Six of these wheels carry each wooden toy locomotive, 30,000 a year in all.

- Each turns on a fixed beech pin 7.9 mm across, whose axis is 22 mm above the floor.
- On the chassis side it runs against a nylon washer, 16 mm across. On the outside a pin head, 12 mm across and 5 mm thick, keeps it on.
- Washer and head are 10.8 mm apart; the wheel needs 0.5 to 1.0 mm of end play there.
- The wheel may reach 20 mm out from the washer.
- The toy weighs 0.9 kg and should roll with a push of 1 N.
- One wheel may have to carry 200 N, and the toy may fall from 850 mm.
- Damp rooms must not make it seize.
- Bare floors should not be marked by hard edges.

The pin's height makes the wheel 44 mm across, and the space between washer and head makes the hub 10 mm long, with 0.8 mm of play. I want a broader tread than that, so the wheel is 13 mm thick with its outer face dished 3 mm at the hub. The pin's head then stands about 2 mm proud of the wheel instead of 5.

It is faced, bored, dished and parted off beech rod in one chucking, so tread and bore run true. The grain lies along the axis, where wood hardly swells, so the hub takes up almost none of the end play. The bore is 8.5 mm: 0.6 mm of play for damp weather. With a friction of 0.3, the push is 0.3 × 8.8 N × 3.95/22 = 0.5 N.

Both tread edges are rounded by 2.5 mm. The weak point is splitting along the grain, which I estimate at 0.75 to 0.95 kN. That covers 200 N, but a square fall on one wheel can exceed it, so samples must be dropped.

The part in CadQuery (millimetres):

```python
"""Small wheel."""

import cadquery as cq

SMALL_D = 44
WHEEL_EDGE = 2.5
SMALL_DISH = 28
HUB_D = 14
WHEEL_T = 13
RIM_STEP = 1.5
DISH_DEPTH = 3
WHEEL_BORE = 8.5
d = SMALL_D
dish = SMALL_DISH

r, bore, hub = d / 2, WHEEL_BORE / 2, WHEEL_T - DISH_DEPTH
result = (
    cq.Workplane("XZ")
    .polyline([
        (bore, 0),
        (r, 0),
        (r, WHEEL_T),
        (dish / 2, WHEEL_T),
        (dish / 2, WHEEL_T - RIM_STEP),
        (HUB_D / 2, hub),
        (bore, hub),
    ])
    .close()
    .revolve(360, (0, 0, 0), (0, 1, 0))
    .edges(cq.selectors.RadiusNthSelector(-1))
    .fillet(WHEEL_EDGE)
)
```
